- Layer of an exoskeleton's foot between four force sensors and the wooden sole. It spreads their load and takes the screws that hold the foot's layers together.
- Measured from the ankle axis and the foot's middle line, in mm.
- Above: a metal foot plate from 150 ahead to 69 behind, 84 wide at the ball, 66 at the waist, 74 at the heel. From 47 ahead to 39 behind it also has a tab on its outer side, which reaches 102 from the middle line and rests on a bar of its own.
- Sensors: washers 15 across with a 4.3 bore, 17 either side of the middle line, 138 ahead and 44 behind. A sleeve in each stands on this layer.
- Screws: 2.9 mm tapping screws through the sleeves, reaching 8 below the sensors.
- Below: a 6 mm plywood sole, glued on, with 5 mm holes under the screws.
- Load: 805 N on one pair of sensors.
- 3 a year in black, and as many in white for the other foot.

This is a flat plate that must hold thread and take glue. ABS sheet does both, and a CNC router cuts the curved outline without a special tool. It is not for the laser, which melts and chars ABS this thick and drives hydrogen cyanide out of it.

The thickness is 8 mm, so the tapping screws bite over their full reach, nearly three diameters. Their four 2.3 mm holes are drilled in the same setting as the outline, because the thread needs a straight hole.

Each loaded sensor presses with about 400 N on 162 mm², or 2.5 MPa, which ABS bears easily. The sleeves stand on the same face, so the screws clamp against them and leave the sensors free.

The outline follows the foot plate without its tab, and stands 2 mm proud of it: 223 mm long and 88 mm at its widest. It is symmetrical about the middle line, so one cutting file serves either foot.

The part in FreeCAD (millimetres):

```python
"""Black midsole. The ankle axis is at Y = 0 with the toes toward -Y, the foot's middle line is at X = -67, and Z = 0 is at half the thickness."""

import FreeCAD as App
import Part
from FreeCAD import Vector

LEFT, RIGHT = 1, -1
SIDES = (LEFT, RIGHT)
MIDSOLE_T = 8
FOOT_X, HEEL_Y, HEEL_R, TOE_Y, TOE_R, WAIST_HALF = -67, 32, 37, -108, 42, 33
SENSOR_AT = [(FOOT_X + side * across, y) for across, y in ((17, 44), (17, -138)) for side in SIDES]
DOWN = Vector(0, 0, -1)


def arc(*points):
    return Part.Arc(*[Vector(x, y, 0) for x, y in points]).toShape()


def footprint(grow):
    heel, toe, waist = HEEL_R + grow, TOE_R + grow, WAIST_HALF + grow
    edges = [
        arc((FOOT_X + heel, HEEL_Y), (FOOT_X, HEEL_Y + heel), (FOOT_X - heel, HEEL_Y)),
        arc((FOOT_X + toe, TOE_Y), (FOOT_X, TOE_Y - toe), (FOOT_X - toe, TOE_Y)),
    ]
    for side in SIDES:
        edges.append(arc((FOOT_X + side * heel, HEEL_Y), (FOOT_X + side * waist, -25), (FOOT_X + side * toe, TOE_Y)))
    return Part.Face(Part.Wire(Part.sortEdges(edges)[0]))


piece = footprint(2).extrude(Vector(0, 0, MIDSOLE_T))
piece.translate(Vector(0, 0, -MIDSOLE_T / 2))
midsole_holes = [Part.makeCylinder(2.3 / 2, MIDSOLE_T, Vector(x, y, MIDSOLE_T / 2), DOWN) for x, y in SENSOR_AT]

result = piece.cut(midsole_holes)
Part.show(result)
```
